The body of a control cabinet that hangs on a grinder in oil mist, IP54; 150 a year. Millimetres: x from the middle, y from the front, z from the underside.

- 2300 N hangs on M10 bolts from behind: x ±420, z 60/1240.
- Inside: floor and roof, 1046×256, outer faces 1300 apart. Door opening: 960 wide.
- Hinges, M5: x ±500, z 192/244/1086/1138.
- Cable plate: window 516×86 at (123,1217); M5, 5×2 at 134.5×108.
- Fan hatch: 730×316 at (13,966); M5, 6×2 at 150.4×338, and two 752 apart at mid-height.
- Glands, x −501: M16, z 164/196/228/260/292/675/745; M20, z 330/370/410/450/490/710. M32 at (−499,540).
- VGA couplers: (−501,85), (−501,125); screws 25 apart, upright.
- M6 studs (y,z): left (35,175), (66,993.5), (66,1122.5); right (35,175), (89,484), (89,654), (60,310), (60,390), (50,708), (168,708). Back (x,z): (−400,856.5), (−400,1093.5).
- Isolator, left: shaft (135,694), M4 (111,718), (159,670).

The body has to carry the cabinet and keep mist out. One 2 mm DC01 sheet, laser cut and folded four times, makes the back, both sides and the front flanges, so no upright corner has a seam that could leak. It is powder coated after the floor and roof are welded in, so the coating covers those seams too.

The width is 1050 mm, the floor's 1046 mm plus two walls. Less the 960 mm opening, that leaves a 45 mm flange on each side for the hinges.

Each M10 bolt carries 2300 / 4 = 575 N. On the edge of its hole that is 575 / (10 × 2) = 29 N/mm², which is low for this steel, so the shear asks for no thicker sheet.

An M5 thread cut in 2 mm sheet would have only 2 / 0.8 = 2.5 turns. The M5 places are therefore 6.4 mm holes for pressed-in nuts. Gland holes are 0.3 mm over the thread, so the glands drop in and seal on their faces.

The part in CadQuery (millimetres):

```python
"""Shell."""

import cadquery as cq

WIDTH, HEIGHT, DEPTH = 1050, 1300, 260
SHEET = 2
WALL_X = WIDTH / 2 - SHEET
OPENING_W = 960
MACHINE_BOLTS = [(x, z) for x in (-420, 420) for z in (60, 1240)]  # M10, to the grinder
STUD_D = 6
WALL_EARTH = (35, 175)
HATCH_AT, HATCH_OPENING, HATCH_LAP = (13, 966), (730, 316), 22  # in the back wall, to the fans and the brake resistor
RESISTOR_AT, RESISTOR_SIZE = (-400, 975), (60, 215, 30)
GLAND_PLATE_AT, GLAND_PLATE_SIZE, GLAND_PLATE_LAP = (123, 1217), (560, 130), 22
GLAND_X = -501  # one gland for each cable, in a column at the left edge of the back wall
FIELD_GLANDS, MAINS_GLAND = [(GLAND_X, 330 + 40 * k) for k in range(5)], (GLAND_X + 2, 540)
GUARD_GLAND, SENSOR_GLAND, VALVE_GLAND = ((GLAND_X, 675 + 35 * k) for k in range(3))
CONSOLE_GLANDS, VIDEO_COUPLERS = [(GLAND_X, 164 + 32 * k) for k in range(5)], [(GLAND_X, 85), (GLAND_X, 125)]
GLAND_PLAY = 0.3
HINGE_X = 504
HINGE_Z = (218, 1112)
LEAF_SCREWS = [(-4, -26), (-4, 26)]
DSUB = {9: (30.8, 17, 25), 15: (39.2, 25.3, 33.3)}  # IEC 60807-3: flange, shell, screw centres
DSUB_SHELL_W = 8
FAN_BRACKET_STUDS = [(50, 708), (168, 708)]
LOW_SUPPLY_AT, LOW_SUPPLY = (89, 569), (98, 148, 50)
MONITOR_AT, MONITOR = (60, 350), (65, 58, 48)
SOCKET_AT, SOCKET = (66, 1058), (68, 107, 68)
ISOLATOR_AT = (135, 694)
ISOLATOR_SCREWS = [(-24, 24), (24, -24)]
LUG = 11
CLEAR = {3: 3.4, 4: 4.5, 5: 5.5, 6: 6.6, 8: 9, 10: 11}  # ISO 273
CLINCH = {3: (4.2, 6.3, 1.5), 4: (5.4, 7.9, 2), 5: (6.4, 8.7, 2), 6: (8.7, 11, 4)}  # self-clinching nuts: hole, body, height


def grid(nx, dx, ny=1, dy=0, at=(0, 0)):
    return [(at[0] + (i - (nx - 1) / 2) * dx, at[1] + (j - (ny - 1) / 2) * dy) for i in range(nx) for j in range(ny)]


def shifted(points, by):
    return [(p[0] + by[0], p[1] + by[1]) for p in points]


def pocket(wall, w, h, at, r):
    """Cutters for rectangular openings through a wall, with corners of radius r."""
    return wall.pushPoints(at).rect(w, h).extrude(SHEET).edges("|Y").fillet(r)


def holes(wall, d, at):
    """Cutters for round holes through a wall."""
    return wall.pushPoints(at).circle(d / 2).extrude(SHEET)


def lug_places(size, at=(0, 0)):
    return grid(1, 0, 2, size[1] + 2 * LUG, at)


LEFT_STUDS = [WALL_EARTH, *lug_places(SOCKET, SOCKET_AT)]
RIGHT_STUDS = [WALL_EARTH, *lug_places(LOW_SUPPLY, LOW_SUPPLY_AT), *lug_places(MONITOR, MONITOR_AT), *FAN_BRACKET_STUDS]
BACK_STUDS = lug_places(RESISTOR_SIZE, RESISTOR_AT)
GLAND_PLATE_SCREWS = grid(5, (GLAND_PLATE_SIZE[0] - GLAND_PLATE_LAP) / 4, 2, GLAND_PLATE_SIZE[1] - GLAND_PLATE_LAP)
COUPLER_SCREWS = grid(1, 0, 2, DSUB[9][2])
HATCH_SCREWS = grid(6, (HATCH_OPENING[0] + HATCH_LAP) / 5, 2, HATCH_OPENING[1] + HATCH_LAP) + grid(2, HATCH_OPENING[0] + HATCH_LAP)
GLAND_WINDOW = [size - 2 * GLAND_PLATE_LAP for size in GLAND_PLATE_SIZE]
BACK_NUTS = shifted(GLAND_PLATE_SCREWS, GLAND_PLATE_AT) + shifted(HATCH_SCREWS, HATCH_AT)
HINGE_SCREWS = [(s * (HINGE_X + x), h + z) for s in (-1, 1) for h in HINGE_Z for x, z in LEAF_SCREWS]

# each wall's workplane faces through its sheet
front = cq.Workplane("XZ", origin=(0, SHEET, 0))
back = cq.Workplane("XZ", origin=(0, DEPTH, 0))
left = cq.Workplane("YZ", origin=(-WIDTH / 2, 0, 0))
right = cq.Workplane("YZ", origin=(WALL_X, 0, 0))

# bent sheet, with inside radius SHEET
middle = cq.Workplane("XY", origin=(0, DEPTH / 2, 0))
inside = middle.rect(2 * WALL_X, DEPTH - 2 * SHEET).extrude(HEIGHT).edges("|Z").fillet(SHEET)
opening = cq.Workplane("XY").box(OPENING_W, 2 * SHEET, HEIGHT, centered=(True, False, False))
shell = (
    middle.rect(WIDTH, DEPTH)
    .extrude(HEIGHT)
    .edges("|Z")
    .fillet(2 * SHEET)
    .cut(inside)
    .cut(opening)
)

shell = (
    shell.cut(holes(front, CLINCH[5][0], HINGE_SCREWS))
    .cut(holes(back, CLEAR[10], MACHINE_BOLTS))
    .cut(pocket(back, *GLAND_WINDOW, [GLAND_PLATE_AT], 6))
    .cut(pocket(back, *HATCH_OPENING, [HATCH_AT], 6))
    .cut(holes(back, CLINCH[5][0], BACK_NUTS))
    .cut(pocket(back, DSUB_SHELL_W + 1, DSUB[9][1] + 0.5, VIDEO_COUPLERS, 2))  # D-sub shell size 1
    .cut(holes(back, CLEAR[3], [p for at in VIDEO_COUPLERS for p in shifted(COUPLER_SCREWS, at)]))
    .cut(holes(back, 16 + GLAND_PLAY, [*CONSOLE_GLANDS, GUARD_GLAND, VALVE_GLAND]))  # gland hole M16
    .cut(holes(back, 20 + GLAND_PLAY, [*FIELD_GLANDS, SENSOR_GLAND]))  # gland hole M20
    .cut(holes(back, 32 + GLAND_PLAY, [MAINS_GLAND]))  # gland hole M32
    .cut(holes(left, STUD_D, LEFT_STUDS))
    .cut(holes(right, STUD_D, RIGHT_STUDS))
    .cut(holes(back, STUD_D, BACK_STUDS))
    .cut(holes(left, 12, [ISOLATOR_AT]))
    .cut(holes(left, CLEAR[4], shifted(ISOLATOR_SCREWS, ISOLATOR_AT)))
)

result = shell
```
